A robot's camera unit turns endlessly on a standing spindle; this part joins the unit's housing to the spindle's two bearings and keeps rain out. Heights from the underside of the housing's floor: the floor is 7 mm thick, with an 82 mm hole and four M4 threads on a 92 mm circle; the bearings, 35 × 62 × 14 mm, lie from -11 to 3 and from 9 to 23 mm, with a 6 mm spacer between their inner rings; a 42 × 62 × 7 mm shaft seal goes below them, above the spindle's flange at -21 mm; a standing rim of 108 mm bore surrounds the space from -14 to -4 mm. The spindle goes in from below with its 80 mm worm wheel already on it, and above the floor 80 mm diameter is free. A push on the cameras brings 90 N m of tilting moment; outdoors, IP55, 200 a year.

Both bearing seats must be in line, so they belong in one turned piece of 6061. The 90 N m over 20 mm between bearing centres loads each with 4.5 kN, against about 10 kN static rating.

The seats are bored to 61.98 mm for a tight fit, with a 6 mm web between them as long as the inner spacer. The lower seat runs on to take the shaft seal. Outside, the barrel is 72 mm, which leaves 5 mm of wall round the bearings.

An 81.97 mm pilot centres the hub in the floor. That hole is larger than the 80 mm worm wheel, so spindle, bearings, hub and wheel go in as one cartridge.

Below the floor a flange of 107.5 mm, 9 mm thick, takes four M4 screws and turns inside the rim with 0.25 mm of clearance. Its edge has a groove for a 2 mm O-ring, which the rim squeezes to 1.75 mm to keep the rain out. The joint between flange and floor lies above the rim, where rain can reach it, so the flange is laid in liquid sealant before it is screwed on.

CAD program (build123d, mm):

```python
"""Pan hub. z = 0 lies 118 above the underside of the housing's floor, which is at PAN_SEAT."""

import math
from build123d import *

CLEAR = {2.5: 2.9, 3: 3.4, 4: 4.5, 5: 5.5, 6: 6.6, 8: 9}  # clearance holes


def sin(degrees):
    return math.sin(math.radians(degrees))


def cos(degrees):
    return math.cos(math.radians(degrees))


def circle_of(diameter, count, first=0):
    """Evenly spaced points on a pitch circle."""
    return [(diameter / 2 * cos(first + 360 * k / count), diameter / 2 * sin(first + 360 * k / count)) for k in range(count)]


def outline(corners):
    """A face through corners (x, y) or (x, y, radius)."""
    with BuildSketch(mode=Mode.PRIVATE) as sketch:
        turn = sum(a[0] * b[1] - a[1] * b[0] for a, b in zip(corners, [*corners[1:], corners[0]]))
        Polygon(*[c[:2] for c in (corners if turn > 0 else corners[::-1])], align=None)
        for x, y, *radius in corners:
            if radius and radius[0]:
                fillet(sketch.vertices().sort_by_distance((x, y, 0))[0], radius[0])
    return sketch.sketch


def turned(profile):
    """Revolves a closed profile of (diameter, z) or (diameter, z, radius) about z."""
    face = outline([(d / 2, *rest) for d, *rest in profile])
    with BuildPart(mode=Mode.PRIVATE) as part:
        with BuildSketch(Plane.XZ):
            add(face)
        revolve(axis=Axis.Z)
    return part.part


def ring(outer, inner, low, high):
    return turned([(inner, low), (outer, low), (outer, high), (inner, high)])


WHEEL_HUB_Z = -14
PAN_SEAT = -118
PAN_WHEEL_Z = -81
FLOOR_Z = PAN_SEAT + 7
PAN_BEARING = (35, 62, 14)
PAN_SEAT_D = PAN_BEARING[1] - 0.02  # N7
PAN_HUB_D, PAN_HUB_Z, PAN_FLANGE_D, PAN_FLANGE_T, PAN_HUB_SCREWS = 72, (-138, PAN_WHEEL_Z + WHEEL_HUB_Z), 107.5, 9, circle_of(92, 4, 45)
PAN_PILOT_D = 82
RIM_SEAL_GROOVE = (104.5, PAN_SEAT - 8, PAN_SEAT - 5.3)  # for an O-ring 104 x 2, greased
PAN_BEARING_Z = (-129, PAN_HUB_Z[1] - PAN_BEARING[2])
PAN_BASE_D = 124
HUB_LOWER = [(PAN_HUB_D - 1, PAN_HUB_Z[0]), (PAN_HUB_D, PAN_HUB_Z[0] + 0.5), (PAN_HUB_D, PAN_SEAT - PAN_FLANGE_T), (PAN_FLANGE_D - 0.6, PAN_SEAT - PAN_FLANGE_T), (PAN_FLANGE_D, PAN_SEAT - PAN_FLANGE_T + 0.3)]
HUB_UPPER = [(PAN_HUB_D - 2, PAN_HUB_Z[1]), (PAN_HUB_D, PAN_HUB_Z[1] - 1), (PAN_HUB_D, FLOOR_Z), (PAN_PILOT_D - 2.03, FLOOR_Z), (PAN_PILOT_D - 0.03, FLOOR_Z - 1), (PAN_PILOT_D - 0.03, PAN_SEAT), (PAN_FLANGE_D, PAN_SEAT)]
HUB_LOWER_BORE = [(63, PAN_HUB_Z[0]), (PAN_SEAT_D, PAN_HUB_Z[0] + 1), (PAN_SEAT_D, PAN_BEARING_Z[0] + PAN_BEARING[2]), (56, PAN_BEARING_Z[0] + PAN_BEARING[2])]
HUB_UPPER_BORE = [(63, PAN_HUB_Z[1]), (PAN_SEAT_D, PAN_HUB_Z[1] - 0.5), (PAN_SEAT_D, PAN_BEARING_Z[1]), (56, PAN_BEARING_Z[1])]

with BuildPart() as hub:
    add(turned([*HUB_LOWER, *HUB_UPPER[::-1], *HUB_UPPER_BORE, *HUB_LOWER_BORE[::-1]]))
    add(ring(PAN_BASE_D, *RIM_SEAL_GROOVE), mode=Mode.SUBTRACT)
    with Locations(*PAN_HUB_SCREWS):
        Hole(CLEAR[4] / 2)

result = hub.part
```
